An installer sets a switch dial through an opening in the actuator's steel face plate. This part closes the opening against splashes and comes out by hand whenever the dial is set.

Depths are from the plate's outer face:

- 0 to 1.5 mm: opening in the plate, 15 mm across, with a half-round notch in its edge, 3 mm across, for a 2.5 mm blade.
- 1.5 to 2.4 mm: chamber in the plastic cover, 16.1 mm across.
- 2.4 to 4.3 mm: smooth bore, 11 mm across, with a floor.
- The dial's 7 mm stem stands in the centre and reaches up to a depth of 3.7 mm. It turns, and mustn't be touched.

The part may not stand proud of the plate. It needs no tools other than the blade, and must survive repeated removal. IP54, -20 to 50 °C.

One soft moulding can both hold and seal here, so I make the cap from TPE.

Holding: a bead 15.8 mm across snaps under the plate and catches 0.4 mm all round. Its lower edge is sloped, so that it pushes in easily. Its upper face is flat and sits 0.1 mm below the plate.

Sealing: below the bead, a skirt of 11.4 mm enters the 11 mm bore, which squeezes it by 0.2 mm all round. The skirt is 1.3 mm thick and ends 0.3 mm above the floor, so the bead seats before the skirt touches bottom.

The skirt's inside is 8.8 mm across and clears the turning stem by 0.9 mm, or about 0.7 mm once squeezed. The top is a 1.5 mm disc, flush with the plate and 14.7 mm across. A blade pushed into the notch prises on its soft edge.

The part in OpenSCAD (millimetres):

```openscad
// Dial cap. Its bead snaps under the face plate; it is prised out to set the dial with a 4 mm key. The plate's outer face is at z = 65.5, and depths run down from there.

$fn = 96;

PLATE_T = 1.5;
Z_FACE = 65.5;
Z_ROOF_TOP = Z_FACE - PLATE_T;
END_PLAY = 0.1;  // the gap above the bead
FLOAT = 0.3;     // the gap below the skirt
LEAD_IN = 0.3;
RECESS_PLAY = 0.15;
DIAL_WINDOW_D = 15;
MEMBRANE_T = 1.3;
Z_DIAL_SEAT = 61.2;
// the cap seals by a skirt and holds by a barb, its bead
CAP_PLUG_D = 11;
SKIRT_SQUEEZE = 0.2;
BARB = 0.4;
BARB_H = 0.8;
Z_BEAD = Z_ROOF_TOP - END_PLAY - BARB_H;

plug = CAP_PLUG_D / 2 + SKIRT_SQUEEZE;
rim = DIAL_WINDOW_D / 2 - RECESS_PLAY;
bead = DIAL_WINDOW_D / 2 + BARB;
tip = Z_DIAL_SEAT + FLOAT;

// A profile of (radius, height) points, to revolve about z.
module half_section() {
    polygon([
        [0, Z_FACE],
        [rim, Z_FACE],
        [rim, Z_BEAD + BARB_H],
        [bead, Z_BEAD + BARB_H],
        [bead, Z_BEAD + BARB],
        [bead - BARB, Z_BEAD],
        [plug, Z_BEAD],
        [plug, tip + LEAD_IN],
        [plug - LEAD_IN, tip],
        [plug - MEMBRANE_T, tip],
        [plug - MEMBRANE_T, Z_ROOF_TOP],
        [0, Z_ROOF_TOP]
    ]);
}

module cap() {
    rotate_extrude() half_section();
}

cap();
```
